We need the tray for the drawer of a benchtop reflow oven. It carries circuit boards up to 250 x 180 mm, 1 kg in all, in circulating air and flux fumes at up to 280 °C.

Measure from the drawer's centreline, the tray's underside and the hot inner plate that its front stands against. It hangs from there alone, on M4 screws 80 and 135 mm either side and 22 up, which enter posts on the cooler door front. A 2 mm brace lines the front inside, from 3 to 30 mm up.

The side faces lie 150 mm out. Each takes a stop lug 20 mm high, centred 19 up, on M4 screws 210.4 and 224.4 mm back. With the drawer open, a 200 N pull on the handle loads each lug with 100 N. An earthing leaf 10 mm wide, 142 mm to the right, wipes the underside from 19 to 244 mm back. The oven's mouth is 315 mm wide. Yearly need: 2,000.

The tray must let hot air reach the board from below, hang from its front and take the stop load. I punch it on a turret from 1 mm 304, which stands the heat and flux, and fold up four walls. One slot tool makes all 72 slots, so 2,000 a year need no press tool of their own.

The slots, 62 x 6.5 mm, open 38% of the floor. Beside them a plain border of 14 mm gives the 10 mm leaf an unbroken track. At 250 mm long, the floor is still flat where the leaf ends its run, at 244.

Walls 30 mm high stiffen the floor against 10 N x 0.16 m = 1.6 N m from a board at the rear, and back the lugs over their full height. The width of 300 leaves 7.5 mm a side in the mouth.

The front holes are 5.5 mm. Hot steel moves 17e-6 x 135 x 260 = 0.6 mm at the outer screws, and the holes allow 0.75. Reliefs of 2.5 mm keep the corners free for folding.

The part in CadQuery (millimetres):

```python
"""Tray, placed as in the shut oven: its underside lies on z = 60, and its front on y = 17.6, against the inner plate."""

import cadquery as cq

SIDES = (1, -1)
CLEAR_M4 = 4.5
CASE_T = 1
NOTCH = 20  # depth of the recess in the oven's front, which takes the drawer front
STROKE = 225
SEAL_GAP = 2.4
PLATE_BACK = NOTCH - SEAL_GAP
POST_X, HANDLE_POST_X = 135, 80  # the last takes the handle's pull to the tray
TRAY_HOLE = 5.5  # the tray grows by 0.6 at its outer screws
HANDLE_Z = 82
TRAY_W, TRAY_L, TRAY_H = 300, 250, 30
TRAY_T = 1
TRAY_Y, TRAY_Z = PLATE_BACK + TRAY_L / 2, 60
SLOT_L, SLOT_W = 62, 6.5
SLOT_PITCH, SLOT_COUNT = (70, 12.5), (4, 18)
ARM_T = 2
LUG_Z = 79
LUG_HOLES = (15, 29)  # from its rear end
MOUTH_T = 2
GASKET_T = 8
GASKET_SQUEEZE = 1
FRAME_BACK = NOTCH + CASE_T
MOUTH_Y = FRAME_BACK + GASKET_T - GASKET_SQUEEZE
LINER_FRONT = MOUTH_Y + MOUTH_T
LUG_END = LINER_FRONT + STROKE + ARM_T


def channel(wide, long, high, t):
    """A bent channel along y, open at the top, with inside radius t."""
    inside = (
        cq.Workplane("XY", origin=(0, 0, t))
        .box(wide - 2 * t, long, high - t, centered=(True, True, False))
        .faces("<Z").edges("|Y").fillet(t)
    )
    return (
        cq.Workplane("XY")
        .box(wide, long, high, centered=(True, True, False))
        .faces("<Z").edges("|Y").fillet(2 * t)
        .cut(inside)
    )


# The flanges stop inset short of the corners
inset = 2.5 * TRAY_T
sides = channel(TRAY_W, TRAY_L - 2 * inset, TRAY_H, TRAY_T)
ends = channel(TRAY_L, TRAY_W - 2 * inset, TRAY_H, TRAY_T).rotate((0, 0, 0), (0, 0, 1), 90)

slots = (
    cq.Workplane("XY", origin=(0, TRAY_Y, TRAY_Z))
    .rarray(*SLOT_PITCH, *SLOT_COUNT)
    .slot2D(SLOT_L, SLOT_W)
    .extrude(TRAY_T)
)
front_holes = (
    cq.Workplane("XZ", origin=(0, PLATE_BACK + TRAY_T, 0))
    .pushPoints([(s * x, HANDLE_Z) for x in (POST_X, HANDLE_POST_X) for s in SIDES])
    .circle(TRAY_HOLE / 2)
    .extrude(3)
)
lug_holes = (
    cq.Workplane("YZ")
    .pushPoints([(LUG_END - y, LUG_Z) for y in LUG_HOLES])
    .circle(CLEAR_M4 / 2)
    .extrude(TRAY_W, both=True)
)

tray = (
    sides.union(ends)
    .translate((0, TRAY_Y, TRAY_Z))
    .cut(slots)
    .cut(front_holes)
    .cut(lug_holes)
)

result = tray
```
